Where a robot's forearm meets its wrist, six screw heads sit in a recessed ring. It needs a cover that cleaning staff can wipe and a technician can take off.

- The recess is 10 mm wide. Its floor is a cylinder 69.4 mm across, with the countersunk M3 heads 4.7 mm from one side.
- The arm is 75 mm across on both sides. The cover may stand up to 1 mm proud.
- It must hold by itself, with no screws or glue.
- During assembly it has to wait on the 75 mm forearm while the screws are tightened.
- It meets disinfectant daily. No load.
- One per arm, 100 a year.

Holding without screws or glue, and parking on the 75 mm forearm, both call for something that stretches. I use a plain silicone ring, which also stands up to disinfectant.

The free bore is 68 mm. On the 69.4 mm floor it is stretched by 2 %, enough to grip; over the forearm it stretches by 10 %, which silicone takes easily. The free outside is 75 mm. Once in place it stands about 0.6 mm proud, within the limit. The width is 10 mm, so it fills the recess from edge to edge and covers the screw heads.

With a plain rectangular section there is nothing to mould. It is cut to length from silicone tube.

CAD program (FreeCAD, mm):

```python
"""Forearm band."""

import FreeCAD as App
import Part
from FreeCAD import Vector


class SMALL:
    """J4 to J6."""
    r = 37.5
    # sleeve and hub that join two links
    sleeve_r = 34.7


BAND_STRETCH = 0.7
BAND_WIDE = 10

band = Part.makeCylinder(SMALL.r, BAND_WIDE)
bore = Part.makeCylinder(SMALL.sleeve_r - BAND_STRETCH, BAND_WIDE + 2, Vector(0, 0, -1))

result = band.cut(bore)
Part.show(result)
```
